- Connects the far end of a robot's upper arm to its elbow housing.
- Arm tube: aluminium, 130 mm outside, 120 mm inside. Its end is z = 0, and the housing lies toward +z. Two 6 mm pin holes face each other in its wall at z = -46, at 90° and 270°.
- Elbow housing: its end stands at z = 6, with a recess 104 mm in diameter whose floor is at z = 9. That floor is 15 mm thick, with eight 11 mm holes on an 80 mm circle from 22.5°, a 6 mm dowel hole at 45° on the same circle, and a 60 mm cable opening.
- M10 x 30 screws come from inside the housing.
- Load: 700 N m of bending at peak, reversing.
- Cables of 12 and 6 mm pass through with their plugs.
- The elbow's axis must keep its angle to the other end of the tube.
- Yearly need: 200.

The thin tube can't hold M10 threads, so this piece plugs into it and brings the metal for them. I turn it from 6061 bar. Welding would soften the tube and pull the faces out of line, so the joint is bonded: a plug 119.7 mm across and 60 mm long leaves 0.15 mm of glue all round. At 700 N m the shear is 0.7 x 10⁶ / (π x 59.85² x 60) = 1.0 MPa. Two 6 mm cross-pin holes, 14 mm from the plug's end, set the angle and back up the glue.

A 5.8 mm lip covers the tube's end, and a 103.88 mm spigot centres the housing. Behind it the metal is 29 mm deep, which holds eight M10 threads 17.5 mm long for the 15 mm of screw that arrives. The worst screw sees 4 x 700 / (8 x 0.080) = 4.4 kN. The plug is bored to a 5.85 mm wall to save weight, and a 56 mm hole passes the cables.

The spigot is 3.2 mm high and the recess 3 mm deep. At 3 mm the lip and the spigot's face would both have to seat on the housing, and in metal only one will. So the lip's face outside the spigot lies at z = 5.8, 0.2 mm clear of the housing, which always seats on the spigot's face, where the screws pull.

The part in build123d (millimetres):

```python
"""Upper arm end ring."""

import math
from typing import NamedTuple
from build123d import *

def Sizes(**sizes):
    """The named sizes of one piece or unit."""
    class Named(NamedTuple("Named", [(name, object) for name in sizes])):
        """It takes further sizes later."""

    return Named(**sizes)


PITCH = {3: 0.5, 4: 0.7, 5: 0.8, 6: 1, 8: 1.25, 9: 0.5, 10: 1.5, 12: 1.75, 16: 1.5, 20: 1.5, 22: 1, 25: 1.5}
CAP_HEAD = {3: (5.5, 2.5), 4: (7, 3), 5: (8.5, 4), 6: (10, 5), 8: (13, 6), 10: (16, 8), 12: (18, 10)}  # ISO 4762: head, key
WASHERS = {8: (8.4, 16, 1.6), 12: (13, 24, 2.5)}  # ISO 7089: bore, outside, thickness
LEAD_IN = 0.5
PILOT = 3
SPIGOT_PLAY = 0.12
DOWEL_D = 6
DOWEL_L = 16
UPPER_ARM = 865
SEAM = 1
LARGE = Sizes(name="Large", size=50, ratio=160, gear_nm=1096, tilt_nm=1487, motor_nm=8.2, rpm=3200, brake_nm=12, rated=900, peak=1400, speed=120,
              flange=214, flange_t=16, pcd=198, bolts=12, bolt=8, bolt_l=30, body=178, depth=46,
              out_z=32, out_d=150, out_pcd=112, out_n=8, out_m=12, out_l=35, out_start=22.5, way=80, floor=18, washers=True,
              tube_bore=26, in_d=94, in_pcd=84, small=4, motor=115, stack=50, air_gap=87, rotor=72, can=123, can_flange=155, can_pcd=140, can_m=5,
              bearing=(6808, 40, 52), support=(6806, 30, 42), brake_d=110, brake_t=22, brake_pcd=96, ring_d=54, lead=5.5,
              grams=Sizes(case=9450, output=4300, wave=750, stator=1750, rotor=700, brake=950, reader=70))
MEDIUM = Sizes(name="Medium", size=40, ratio=120, gear_nm=586, tilt_nm=450, motor_nm=4.3, rpm=2400, brake_nm=6, rated=360, peak=700, speed=120,
               flange=160, flange_t=14, pcd=144, bolts=10, bolt=8, bolt_l=30, body=127, depth=40,
               out_z=30, out_d=104, out_pcd=80, out_n=8, out_m=10, out_l=30, out_start=22.5, way=60, floor=15, washers=False,
               tube_bore=26, in_d=84, in_pcd=74, small=4, motor=100, stack=30, air_gap=76, rotor=62, can=107, can_flange=126, can_pcd=117, can_m=4,
               bearing=(6808, 40, 52), support=(6806, 30, 42), brake_d=104, brake_t=22, brake_pcd=92, ring_d=54, lead=4,
               grams=Sizes(case=3000, output=1450, wave=550, stator=880, rotor=330, brake=720, reader=70))
SMALL = Sizes(name="Small", size=25, ratio=80, gear_nm=113, tilt_nm=156, motor_nm=1.25, rpm=3120, brake_nm=2, rated=70, peak=150, speed=234,
              flange=107, flange_t=9, pcd=96, bolts=8, bolt=5, bolt_l=18, body=84, depth=26,
              out_z=22, out_d=76, out_pcd=64, out_n=6, out_m=6, out_l=20, out_start=15, way=48, floor=10, washers=False,
              tube_bore=17, in_d=55, in_pcd=48, small=3, motor=60, stack=25, air_gap=43, rotor=33, can=67, can_flange=83, can_pcd=75, can_m=3,
              bearing=(6806, 30, 42), support=(6804, 20, 32), brake_d=66, brake_t=18, brake_pcd=51, ring_d=38, lead=2.4,
              grams=Sizes(case=850, output=490, wave=160, stator=290, rotor=100, brake=240, reader=30))
BEARING_W = 7
WINDING = 6
CAN_BACK = 13
RING_W = 7
READER_T = 27
WAVE_SPRING = 1.5
for j in (LARGE, MEDIUM, SMALL):
    j.nose = j.out_z - PILOT - SEAM           # the housing ends a seam short of the next link
    j.coupling = -j.depth - 2                 # face of the wave generator's hub
    j.stack_top = -j.depth - 20
    j.stack_end = j.stack_top - j.stack
    j.wall_z = j.stack_end - WINDING - 3      # inside of the can's back
    j.spring_z = j.wall_z - BEARING_W - WAVE_SPRING
    j.back_z = j.wall_z - CAN_BACK
    j.brake_z = j.back_z - j.brake_t
    j.ring_z = j.brake_z - 1 - RING_W         # motor encoder ring; the output ring and the tube's bearing lie behind it
    j.support_z = j.ring_z - RING_W - 2 - BEARING_W
    j.end_z = j.brake_z - READER_T
    j.tube = j.support[1] + 2                 # drawn tube, turned down at both ends
    j.hollow = j.tube + 2
    j.head_seat = WASHERS[j.out_m][1] if j.washers else CAP_HEAD[j.out_m][0]
    j.dowel_angle = j.out_start + 180 / j.out_n
    j.lead_z = j.stack_top + 3.5
    j.lead_y = [k * (j.lead + 2) for k in (-1, 0, 1)]
    j.notch = 3 * (j.lead + 2) + 2
FLANGE_T = 14
UPPER_TUBE = Sizes(d=130, wall=5, flange=186, pcd=162, bolts=12, pilot=132, lap=60, end=MEDIUM)
PLUG_L = 20
PLUG_WALL = 6
GLUE_GAP = 0.3
END_LIP = 6
LIP_GAP = 0.2  # the lip stands clear of the housing, which seats on the spigot's face
ELBOW_BOX = Sizes(out=108, flat=120, end=76, ramp=100, mid=-8, window=(132, 92), cover=(156, 104), slots=9, slot_l=128, slot_pitch=10, joint=MEDIUM)
ARM_DRUM = Sizes(d=224, wall=8, rear=102, nose=107, neck_d=186, neck=121, blend=5, drive=None, on=LARGE, tube=UPPER_TUBE, box=None, screws=6)
ELBOW = Sizes(d=174, wall=7, rear=102, nose=110, neck_d=150, neck=100, blend=6, drive=MEDIUM, on=MEDIUM, tube=None, box=ELBOW_BOX, screws=5)
UPPER_TUBE.length = UPPER_ARM - ARM_DRUM.neck - FLANGE_T - END_LIP - ELBOW.neck
LARGE.board = MEDIUM.board = Sizes(name="Large driver board", pad="Large thermal pad", long=130, wide=88, holes=(122, 80), way=[(0, 23)], phase_pitch=26,
                                   plugs={"power in": (-56, -23), "power through": (-56, 0), "power fused": (-60, 23), "motor": (20, -39.5),
                                          "bus in": (21, 38), "bus out": (36, 38), "encoder": (60, 25), "brake": (50, 38)})
SMALL.board = Sizes(name="Driver board", pad="Thermal pad", long=98, wide=70, holes=(90, 62), way=[], phase_pitch=16,
                    plugs={"power in": (-44.5, -19), "power fused": (-44.5, -4), "motor": (16, -30),
                           "bus in": (5, 29), "bus out": (20, 29), "encoder": (44, 16), "brake": (34, 29)})
DOWN = (Align.CENTER, Align.CENTER, Align.MAX)
X = Vector(1, 0, 0)
Y = Vector(0, 1, 0)


class Holes(NamedTuple):
    """Like holes: their mouths, the way out of the metal, and how they are finished."""
    at: list
    out: Vector
    d: float
    depth: float
    kind: str = "drill"
    blind: bool = False
    sink: tuple = (0, 0)


def polar(r, degrees):
    return r * math.cos(math.radians(degrees)), r * math.sin(math.radians(degrees))


def circle_of(pcd, count, start=0):
    return [polar(pcd / 2, start + k * 360 / count) for k in range(count)]


def level(z):
    return Plane.XY.offset(z)


def plain(face, points, d, depth, kind="drill", blind=False, sink=(0, 0), back=False):
    """Holes that go into a face; back: they are entered from behind its plane."""
    return Holes([face.from_local_coords(p) for p in points], -face.z_dir if back else face.z_dir, d, depth, kind, blind, sink)


def tapped(face, points, m, depth, blind=True, back=False):
    return plain(face, points, m, depth, "tap", blind, back=back)


def core_of(holes):
    """Diameter and depth of the tap drill."""
    pitch = PITCH[holes.d]
    return round(holes.d - pitch + 0.001, 1), holes.depth + (2 * pitch if holes.blind else 0)


def drill(*sets):
    """Sinks the holes into the part that is being built."""
    for holes in sets:
        steps = [(holes.d, holes.depth)]
        if holes.kind == "tap" and holes.blind:
            steps.append(core_of(holes))
        if holes.sink[0]:
            steps.append(holes.sink)
        for d, depth in steps:
            with Locations(*(Plane(p, z_dir=holes.out) for p in holes.at)):
                Cylinder(d / 2, depth, align=DOWN, mode=Mode.SUBTRACT)


def polygon(points, plane=Plane.XY):
    return Face(Wire.make_polygon([plane.from_local_coords(p) for p in points]))


def stepped(rows, inside=False, edge=LEAD_IN):
    """The line (r, z) of a turned outside or bore. Rows: a start height, then (diameter, end height) upward; free edges are chamfered."""
    z, rows, line = rows[0], rows[1:], []
    sign = -1 if inside else 1
    for k, (d, top) in enumerate(rows):
        below, above = (min(edge, sign * (d - rows[n][0]) / 4) if 0 <= n < len(rows) else edge for n in (k - 1, k + 1))
        line += [(d / 2 - sign * below, z), (d / 2, z + below)] if below > 0 and d else [(d / 2, z)]
        line += [(d / 2, top - above), (d / 2 - sign * above, top)] if above > 0 and d else [(d / 2, top)]
        z = top
    return line


def spin(outside, bore=None, mode=Mode.ADD, on=Plane.XY):
    """Revolves the section between an outside line and a bore line about a plane's z."""
    bore = bore or [(0, outside[0][1]), (0, outside[-1][1])]
    points = list(dict.fromkeys(outside + bore[::-1]))
    revolve(polygon(points, Plane.XZ).moved(on.location), Axis(on.origin, on.z_dir), mode=mode)


def out_bolts(j):
    return circle_of(j.out_pcd, j.out_n, j.out_start)


def out_dowel(j):
    return [polar(j.out_pcd / 2, j.dowel_angle)]


def output_holes(j, z, deep, pin=(DOWEL_D, DOWEL_L - 5)):
    """Threads and pin hole of a face that carries a link."""
    return tapped(level(z), out_bolts(j), j.out_m, deep), plain(level(z), out_dowel(j), *pin, "ream", True)


def plug_of(t):
    """Outside and bore of the plugs."""
    return t.d - 2 * t.wall - GLUE_GAP, t.d - 2 * t.wall - 2 * PLUG_WALL


def cross_pins(t, d, z, wall):
    """Two reamed holes that face each other, in a wall of that outside diameter."""
    return [plain(Plane((0, side * d / 2, z), X, Y * side), [(0, 0)], DOWEL_D, wall + 0.5, "ream") for side in (-1, 1)]


def end_ring_lines(t):
    """z = 0 lies on the tube's end; the spigot fits the recess in the elbow housing."""
    plug, bore = plug_of(t)
    return (stepped([-t.lap, (plug, 0), (t.d, END_LIP - LIP_GAP), (t.end.out_d - SPIGOT_PLAY, END_LIP + PILOT)]),
            stepped([-t.lap, (bore, -PLUG_L), (t.end.way - 4, END_LIP + PILOT)], True))


def end_ring_holes(t):
    return [*output_holes(t.end, END_LIP + PILOT, t.end.out_l - t.end.floor + 2.5), *cross_pins(t, plug_of(t)[0], 14 - t.lap, PLUG_WALL)]


lines = end_ring_lines(UPPER_TUBE)
holes = end_ring_holes(UPPER_TUBE)

with BuildPart() as cap:
    spin(*lines)
    drill(*holes)

result = cap.part
```
